A drone camera tilts on a motor at its side, and that motor must be carried from a roll motor behind the camera. Take the tilt axis as x and the camera's middle as the datum, y back, z up. The camera reaches x = 33 and sweeps a 38 mm radius behind the axis. The tilt motor's fixed face is at x = 56; the roll rotor's face is at y = 52, on an axis at x = 12, z = 4. Both motors are 42 mm across with a 9 mm bore and four M2.5 screws on a 28 mm circle, and the tilt motor has two plugs on its fixed face. Wires run from one shaft to the other. A sleeve, 47 mm wide with a 1.6 mm wall, covers the tilt motor and is screwed on at (49, 8, 30) and (49, 23.5, 21). Camera and motor weigh about 0.35 kg and see 3 g, in drizzle. Fifty a year.

Wires must turn a corner inside this part, so it is a hollow elbow, printed in PA12 powder; no cutter could reach round the bend.

The beam starts at y = 40, which leaves 2 mm to the sweeping camera, and fills the 12 mm up to the roll rotor. It is 26 mm high with 1.5 mm front and back walls round a 12 mm high tunnel. At 3 g the load is about 10 N; at 46 mm that bends the beam by under 1 MPa, where PA12 bears some 45, so strength is no worry. Stiffness is closer. The load also twists the elbow: about 550 N mm over 50 mm of beam, with a shear modulus of 600 MPa and a torsion constant near 7500 mm⁴, turns it by 0.006 rad, and at 55 mm the camera sinks by 0.34 mm. At 1 g that is 0.11 mm, which puts the natural frequency at about 47 Hz at best. The drone's rotors turn at 32 to 37 Hz and their blades pass at 63 to 75, so a tap test on the first yoke, with camera and motors on, must show that it stays between them.

At the side the beam opens into a housing from x = 56 to 75. A 3 mm wall carries the tilt motor and has windows for its plugs. The outer side is open for screws and plugs, with three bosses for a lid and a bridge for a cable tie.

A lug reaches 12 mm inward over the motor. It fits inside the sleeve and takes its two screws. The rotor's screw heads sit in counterbores, clear of the camera.

The model, in build123d:

```python
"""Yoke."""

import math
from build123d import *

LEAD_IN = 0.8  # on printed pieces
GIMBAL_MOTOR_D = 42
GIMBAL_MOTOR_L = 23
GIMBAL_BORE = 9
GIMBAL_PCD = 28
GIMBAL_SOCKETS = (0, 90)
TILT_TURN = -90
CAMERA_W = 66
CAMERA_SWING = 38  # the camera's back is rounded to pass the yoke
YOKE_W, YOKE_WALL, COVER_WALL, MOTOR_WALL = 47, 2, 1.6, 3
YOKE_X, YOKE_TOP, HOUSING_R = (CAMERA_W / 2 + GIMBAL_MOTOR_L, 75), 30, 5
BEAM_W, YOKE_T, TUNNEL_W, TUNNEL_WALL = 26, 12, 12, 1.5  # the hollow beam: height, depth, height of the tunnel, front and back walls
YOKE_BACK = (CAMERA_SWING + 2, CAMERA_SWING + 2 + YOKE_T)
ROLL_X = 12
ROLL_Z = 4
PAN_ARM_W = 38
YOKE_SCREWS = [(-19, 25.5), (19, 25.5), (0, -19)]
COVER_SCREW_X, COVER_LUG = 49, (12, 15)  # length and underside of the lug that carries the tilt cover
YOKE_TIE = (66.5, 17.5, ROLL_Z)
UP = (Align.CENTER, Align.CENTER, Align.MIN)
CUT = Mode.SUBTRACT
X, Y, Z = Vector(1, 0, 0), Vector(0, 1, 0), Vector(0, 0, 1)


def polar(radius, count, start=0):
    """Points on a circle."""
    return [(radius * math.cos(a), radius * math.sin(a)) for a in (math.radians(start + 360 * k / count) for k in range(count))]


GIMBAL_HOLES = polar(GIMBAL_PCD / 2, 4, 45)


def boss(d, at, way, length, mode=Mode.ADD):
    """A cylinder that starts at a point."""
    add(Solid.make_cylinder(d / 2, length, Plane(at, z_dir=way)), mode=mode)


def bore(d, at, way, depth):
    boss(d, at, way, depth, CUT)


def yoke_side(x, inset=0):
    with BuildSketch(Plane.YZ.offset(x)) as side:
        Rectangle(YOKE_W - 2 * inset, YOKE_TOP - inset, align=(Align.CENTER, Align.MIN))
        fillet(side.vertices().sort_by(Axis.Y)[2:], HOUSING_R - inset)
        Circle(YOKE_W / 2 - inset)
    return side.sketch


def rotor_seat(face, thickness):
    """Cable hole and counterbores under a rotor; the plane looks into the piece."""
    bore(GIMBAL_BORE + 2, face.origin, face.z_dir, MOTOR_WALL)
    for u, v in GIMBAL_HOLES:
        bore(2.8, face.from_local_coords((u, v, 0)), face.z_dir, MOTOR_WALL)
        bore(5.6, face.from_local_coords((u, v, MOTOR_WALL)), face.z_dir, thickness - MOTOR_WALL)


def stator_seat(face, sockets):
    """Cable hole, screw holes and plug windows in the wall behind a stator; the plane looks into the motor."""
    with BuildSketch(face) as openings:
        Circle(GIMBAL_BORE / 2 + 0.5)
        with Locations(*GIMBAL_HOLES):
            Circle(1.4)
        with Locations(*[Rot(0, 0, angle) * Pos(GIMBAL_PCD / 2, 0) for angle in sockets]):
            Rectangle(7, 10)
    extrude(openings.sketch, -MOTOR_WALL, mode=CUT)


def tie_bridge(top, along, up, height):
    with Locations(Plane(top, x_dir=along, z_dir=-up)):
        Box(8, 3, height, align=UP)
        with Locations((0, 0, 1.5)):
            Box(4, 3, 2.5, align=UP, mode=CUT)


def yoke_way():
    """In plan, from the roll axis round the camera's corner into the side housing."""
    x, y = YOKE_X[1] - YOKE_T / 2, YOKE_BACK[1] - YOKE_T / 2
    with BuildLine() as middle:
        FilletPolyline((ROLL_X - TUNNEL_W / 2, y), (x, y), (x, YOKE_W / 2 - 2 * YOKE_WALL), radius=y - YOKE_W / 2)
    return middle.wire()


def yoke_beam(inset):
    middle = yoke_way()
    with BuildSketch(Plane.XY.offset(ROLL_Z)) as plan:
        trace(middle, YOKE_T - 2 * inset)
    return plan.sketch


COVER_SCREWS = [(Vector(COVER_SCREW_X, 8, YOKE_TOP), Z), (Vector(COVER_SCREW_X, YOKE_W / 2, 21), Y)]

inner, outer = YOKE_X
floor, (lug, underside) = inner + MOTOR_WALL, COVER_LUG
with BuildPart() as yoke:
    extrude(yoke_side(inner, COVER_WALL + 0.15), -lug)
    chamfer(yoke.faces().sort_by(Axis.X)[0].edges(), LEAD_IN)
    split(bisect_by=Plane.XY.offset(underside))
    bore(GIMBAL_MOTOR_D + 1.4, (inner, 0, 0), -X, lug)
    extrude(yoke_side(inner), outer - inner)
    extrude(yoke_beam(0), BEAM_W / 2, both=True)
    boss(PAN_ARM_W, (ROLL_X, YOKE_BACK[0], ROLL_Z), Y, YOKE_T)
    extrude(yoke_side(floor, YOKE_WALL), outer - floor, mode=CUT)
    extrude(yoke_beam(TUNNEL_WALL), TUNNEL_W / 2, both=True, mode=CUT)
    rotor_seat(Plane((ROLL_X, YOKE_BACK[1], ROLL_Z), x_dir=X, z_dir=-Y), YOKE_T)
    stator_seat(Plane((inner, 0, 0), x_dir=Z.rotate(Axis.X, -TILT_TURN), z_dir=-X), GIMBAL_SOCKETS)
    tie_bridge(YOKE_TIE, Y, X, YOKE_TIE[0] - floor)
    for y, z in YOKE_SCREWS:
        boss(6, (floor, y, z), X, outer - floor)
        bore(1.7, (outer, y, z), -X, 9)
    for at, out in COVER_SCREWS:
        bore(1.7, at, -out, 11)

result = yoke.part
```
